The upper arm of a toy robot's right side swings level about an upright 1.5 mm pin, from 7 to 35 degrees outward. Heights are from the arm's mid-level, in mm.

- Shoulder: between two ears, faces at −2.3 and 2.4.
- Drive: a rocking plate's edge, 7.4 to 9.2 behind the pin. It stands 2.7 inboard of the pin and moves 2 each way. The arm is sprung against it and must follow.
- Spring: 0.2 wire, 3.9 inside, about 1.1 tall, above the arm round the pin. It has a straight leg 3.6 long for the arm.
- Elbow: a 1.5 pin, 15.6 from the shoulder. The forearm turns below −0.2 there and reaches 4.9 back toward the shoulder.
- Worst load, with the key forced and the arm held: 5.6 N from the plate at mid-swing, and more near the ends.

500,000 a year.

A tail behind the shoulder follows the plate. It carries a 2.6 mm round knuckle 8.6 mm from the pin, so the contact stays smooth as the angle changes. The tail is bent 12 degrees from the arm's line, which brings the swing to 7 to 35 degrees.

At the edge of the shoulder eye, 5.6 N on a 6.4 mm lever bends a section about 2.1 mm square: 5.6 × 6.4 / 1.54 = 23 MPa. That is about half of what ABS bears, and leaves some room for the higher load near the ends of the swing.

The arm has two layers of 2.1 mm. The lower one makes the tail and ends 9.6 mm out, clear of the forearm. The upper one runs on alone to the elbow.

At the shoulder the top is lowered by 1.3 mm round a 3.6 mm post. The spring is pushed over the post, with its straight leg in a 0.5 mm slot. Both pin holes are 1.7 mm and run free. A two-plate mould forms it all.

The part in CadQuery (millimetres):

```python
"""Right upper arm."""

from math import cos, radians, sin
import cadquery as cq

PLAY = 0.2  # on the diameter of the pin holes, and on the length of the spring's slot
LEAD_IN = 0.25
EDGE = 0.35
EYE_D = 4.4
ARM_LAYER = 2.1
UPPER_L, UPPER_W, UPPER_DEEP_L = 15.6, 3.3, 9.6
EYE_STEP, EYE_STEP_L = 1.3, 2.6  # the shoulder eye lies lower than the bar, which leaves room for the spring
POST_D = 3.6
TAIL_L, TAIL_ROOT_W, TAIL_W, TAIL_BEND = 13, 2.4, 1.4, 12
TIP_L, TIP_W = 1.8, 1.8
KNUCKLE_L, KNUCKLE_D = 8.6, 2.6
SHOULDER_WIRE_D = 0.2
SHOULDER_COIL_R = 2.05
ARM_LEG_AT = -25
ARM_LEG_L = 3.6
SPRING_SLOT_W = 0.5
ARM_PIN_D = 1.5


def polar(r, angle, centre=(0, 0)):
    return centre[0] + r * cos(radians(angle)), centre[1] + r * sin(radians(angle))


def level(z):
    return cq.Workplane("XY", origin=(0, 0, z))


def make_left_upper_arm():
    # Lower layer, which runs back as the tail; its knuckle lies against the rocking plate's edge
    tail = [(TAIL_ROOT_W / 2, 0), (TAIL_W / 2, KNUCKLE_L), (TAIL_W / 2, TAIL_L - TIP_L), (TIP_W / 2, TAIL_L - TIP_L + 0.4), (TIP_W / 2, TAIL_L)]
    outline = [*tail, *[(-x, y) for x, y in reversed(tail)], tail[0]]
    lower = (
        cq.Sketch()
        .circle(EYE_D / 2)
        .push([(0, -UPPER_DEEP_L / 2)])
        .rect(UPPER_W, UPPER_DEEP_L)
        .reset()
        .push([cq.Location(cq.Vector(0, 0, 0), cq.Vector(0, 0, 1), -TAIL_BEND)])
        .polygon(outline)
        .reset()
        .push([polar(KNUCKLE_L, 90 - TAIL_BEND)])
        .circle(KNUCKLE_D / 2)
        .reset()
        .clean()
    )
    arm = level(-ARM_LAYER).placeSketch(lower).extrude(ARM_LAYER)
    arm = arm.faces("<Z").edges().fillet(LEAD_IN)

    # Upper layer, from shoulder to elbow
    upper = (
        cq.Sketch()
        .push([(0, -UPPER_L / 2)])
        .rect(UPPER_W, UPPER_L)
        .reset()
        .push([(0, 0), (0, -UPPER_L)])
        .circle(EYE_D / 2)
        .reset()
        .clean()
    )
    arm = arm.union(level(0).placeSketch(upper).extrude(ARM_LAYER))

    # The eye is lowered, and the bar's upper edges are rounded up to the step
    step = level(ARM_LAYER - EYE_STEP)
    arm = arm.cut(step.rect(2 * EYE_STEP_L, 2 * EYE_STEP_L).extrude(EYE_STEP))
    arm = arm.faces(">Z").edges("not >Y").fillet(EDGE)

    # The shoulder spring is pushed over a post on the lowered eye, with its lower leg in a slot of the bar
    leg_x, leg_y = polar(SHOULDER_COIL_R + SHOULDER_WIRE_D / 2, ARM_LEG_AT)
    slot = (
        level(0)
        .rect(SPRING_SLOT_W, ARM_LEG_L + PLAY)
        .extrude(EYE_STEP)
        .translate((-SPRING_SLOT_W / 2, -(ARM_LEG_L + PLAY) / 2, 0))
        .rotate((0, 0, 0), (0, 0, 1), ARM_LEG_AT)
        .translate((leg_x, leg_y, ARM_LAYER - EYE_STEP))
    )
    post = level(0).circle(POST_D / 2).extrude(ARM_LAYER).faces(">Z").edges().chamfer(0.15)
    arm = arm.cut(slot).union(post)

    # Pin holes, the shoulder's from below and the elbow's from above
    hole_d = ARM_PIN_D + PLAY
    underside = cq.Workplane(cq.Plane(origin=(0, 0, -ARM_LAYER), xDir=(1, 0, 0), normal=(0, 0, -1)))
    arm = arm.copyWorkplane(underside).pushPoints([(0, 0)]).cskHole(hole_d, hole_d + 2 * LEAD_IN, 90)
    return (
        arm.copyWorkplane(level(ARM_LAYER))
        .pushPoints([(0, -UPPER_L)])
        .cskHole(hole_d, hole_d + 2 * LEAD_IN, 90)
    )


result = make_left_upper_arm().mirror("YZ")
```
